Goods stand directly on this floor, in a cabinet that bolts onto a wheeled cart base. Datum: the cabinet's centre, x across, y along.

- Cabinet outside: 880 × 1,180 mm. Sills, 30 mm wide, stand along all four edges.
- Partitions stand on the floor along x = 0 and y = 0 and are fixed to it.
- The base below supports it on rails 40 mm wide at x ±230, on beams 120 mm wide at y ±220, and on a rim whose inner edges are at x ±403 and y ±585.
- Four M8 bolts go down into the rails at (±230, ±300).
- Load: 350 kg of goods, at worst all in one of the four compartments, 410 × 560 mm.
- Every kilogram saved here can be carried as goods.
- Wiped down wet. 40 a year.

Mass matters more than stiffness here, and the base already supports the floor closely. Between a rail, a beam, the rim and the long partition, the largest free field is 210 × 305 mm.

With all the goods in one compartment the load is 3,430 N / 0.23 m² = 15 kPa. For a field held at its edges, the dip is about 0.024 × 0.015 × 210⁴ / (210,000 × 1.2³) = 2 mm. So 1.2 mm of DC01 sheet is enough, and the floor needs no ribs or folds.

It stays a flat laser-cut blank, 880 × 1,180 mm, so it closes the cabinet flush with the sills. The corners have a radius of 2.25 mm, like the tube posts that stand on them. Four 9 mm holes take the M8 bolts.

The cut edges are broken by 0.3 mm, because hands meet them. The sheet is welded to the sills and partitions, and powder-coated with the cabinet.

The model, in CadQuery:

```python
"""Cabinet floor."""

import cadquery as cq

EDGE_BREAK = 0.3  # on the open cut edges of sheets that are too large to tumble
RAIL_X = 230
CAB_W = 880
CAB_L = 1180
CAB_T = 1.2
BAR_WALL = 1.5
CAB_BOLTS = [(x, y) for x in (-RAIL_X, RAIL_X) for y in (-300, 300)]
PASS = {3: 3.4, 4: 4.5, 5: 5.5, 6: 6.6, 8: 9, 10: 11}

result = (
    cq.Workplane("XY")
    .box(CAB_W, CAB_L, CAB_T, centered=(True, True, False))
    .edges("|Z")
    .fillet(1.5 * BAR_WALL)
    .faces(">Z")
    .workplane(origin=(0, 0, 0))
    .pushPoints(CAB_BOLTS)
    .hole(PASS[8])
    .faces("|Z")
    .edges()
    .chamfer(EDGE_BREAK)
)
```
